A flat steel plate, 6 mm thick, has to swing on a pin inside a fork. This part holds the plate's two bearing bushes.

- The bushes are 25 mm outside and 11 mm long, with a flange 30 mm wide and 3 mm thick. They are pressed in from both ends.
- The fork is 30 mm wide inside, and the plate runs in its middle.
- The plate's hole can be cut to suit. On one of the two plates in each figure, a second plate 8 mm thick lies on one face, and the housing must join that too.
- The housing must sit square to the plate without a jig.
- Worst load: 107 N m that tries to tilt the plate on its pin.
- Covered, damp place. Eighty a year.

I turn it from mild steel, because it has to be welded into the plate. The length follows from the fork: 23 mm of housing and two 3 mm flanges make 29 mm, which leaves 1 mm of play. The two bushes fill 22 mm of the bore.

To set itself square it has a shoulder. One end is 44 mm in diameter and 8.5 mm long; the rest is 38 mm and 14.5 mm long. The plate slides over the 38 mm part until it meets the shoulder, and its middle then lies 11.5 mm from each end, in the middle of the fork. Where the 8 mm plate is added, the two take 14 mm of the 14.5 mm, so both can be welded to the same body.

The wall round the bushes is 6.5 mm thick. Welding still pulls the 25 mm bore out of round, so it is reamed to H7 afterwards. Lead-ins of 0.5 mm help the bushes in.

CAD program (CadQuery, mm):

```python
"""Large bush housing. Its shoulder sets it square on its plate; the bore is reamed to H7 after welding."""

import cadquery as cq

PLATE = 6
BIG_PIN = (20, 25, 30, 38, 16)
HOUSING_L = 23
SHOULDER_W, SEAT = 3, PLATE / 2  # a housing's shoulder is this wide, and lies on its plate this far from the middle of the fork
LEAD_IN = 0.5


def housing_steps(pin):
    return [(pin[3] + 2 * SHOULDER_W, HOUSING_L / 2 - SEAT), (pin[3], HOUSING_L / 2 + SEAT)]


pin = BIG_PIN
steps = housing_steps(pin)
bore = pin[1]

(shoulder_d, shoulder_l), (body_d, body_l) = steps

result = (
    cq.Workplane("XY")
    .circle(shoulder_d / 2)
    .extrude(shoulder_l)
    .faces(">Z")
    .workplane()
    .circle(body_d / 2)
    .extrude(body_l)
    .faces(">Z")
    .workplane()
    .hole(bore)
    .faces("<Z or >Z")
    .edges()
    .chamfer(LEAD_IN)
)
```
